This wheel carries a small indoor robot and is driven through a gear fixed to it. Measure outward from its inner face. The gear covers 0 to 2.5 mm, has a 7 mm bore, is 23.6 mm over its teeth and has a 1.95 mm hole 6.5 mm off centre for a 2 × 5 mm grooved pin. The tyre is a rubber ring, 22 mm inside with a 2 mm cord, and must run about 28 mm across with its centre at 6 mm. The wheel turns dry on a fixed steel journal of 2.86 mm, held by a clip 6 mm across at 9.3 mm. Beside it, 14 mm from the axis, a gear shaft with a 4 mm clip ends 3.85 mm out. The tyre takes up to 20 N, and the drive 70 mN m at stall. Production is 50 a year.

Acetal slides dry on steel, so the wheel is its own bearing. It is turned with bore, gear seat and tyre groove in one holding, which keeps tyre and gear concentric.

The gear sits on a 7.08 mm seat, a press of 0.08 mm. The pin makes the drive positive: 70 / 6.5 = 11 N at stall. Its hole runs 3.2 mm deep from the gear's face, through the shoulder and into the rim.

Between gear and rim lies a shoulder 18 mm across and 1.5 thick. It moves the 26 mm rim out to 4 mm, past the end of the neighbouring shaft, and leaves 3 mm beside that shaft's clip. The 4 mm wide rim has a half-round groove, 24.06 mm at its bottom, which stretches the ring by 9 per cent so that it grips. A 7 mm hub reaches 9.2 mm and gives the clip a full face to run against.

The model, in CadQuery:

```python
"""Wheel."""

import cadquery as cq

TURNED_PRESS = 0.08
LEAD_IN = 0.3
FINAL_W, FINAL_BORE = 2.5, 7
PEG_R = 6.5
PEG_DEPTH = 3.2
PEG_HOLE = 1.95
WHEEL_R = 14
WHEEL_W = 4
TYRE_CORD, TYRE_BITE, RIM_D = 2, 0.03, 26
WHEEL_SHOULDER_D, WHEEL_SHOULDER_T, HUB_D, HUB_T = 18, 1.5, 7, 1.2
AXLE_D = 3

RIM_Z = FINAL_W + WHEEL_SHOULDER_T
GROOVE_R = WHEEL_R - TYRE_CORD / 2 + TYRE_BITE

groove = (
    cq.Workplane("XZ")
    .moveTo(GROOVE_R, RIM_Z + WHEEL_W / 2)
    .circle(TYRE_CORD / 2)
    .revolve(360, (0, 0), (0, 1))
)
peg_hole = (
    cq.Workplane("XY", origin=(PEG_R, 0, FINAL_W))
    .circle(PEG_HOLE / 2)
    .extrude(PEG_DEPTH)
)

wheel = (
    cq.Workplane("XY")
    .circle((FINAL_BORE + TURNED_PRESS) / 2)
    .extrude(FINAL_W)
    .faces(">Z").workplane()
    .circle(WHEEL_SHOULDER_D / 2)
    .extrude(WHEEL_SHOULDER_T)
    .faces(">Z").workplane()
    .circle(RIM_D / 2)
    .extrude(WHEEL_W)
    .faces(">Z").edges().chamfer(LEAD_IN)
    .faces(">Z").workplane()
    .circle(HUB_D / 2)
    .extrude(HUB_T)
    .faces(">Z").edges().chamfer(LEAD_IN)
    .faces(">Z").workplane()
    .hole(AXLE_D)
    .faces("<Z").edges().chamfer(LEAD_IN)
    .cut(groove)
    .cut(peg_hole)
)

result = wheel
```
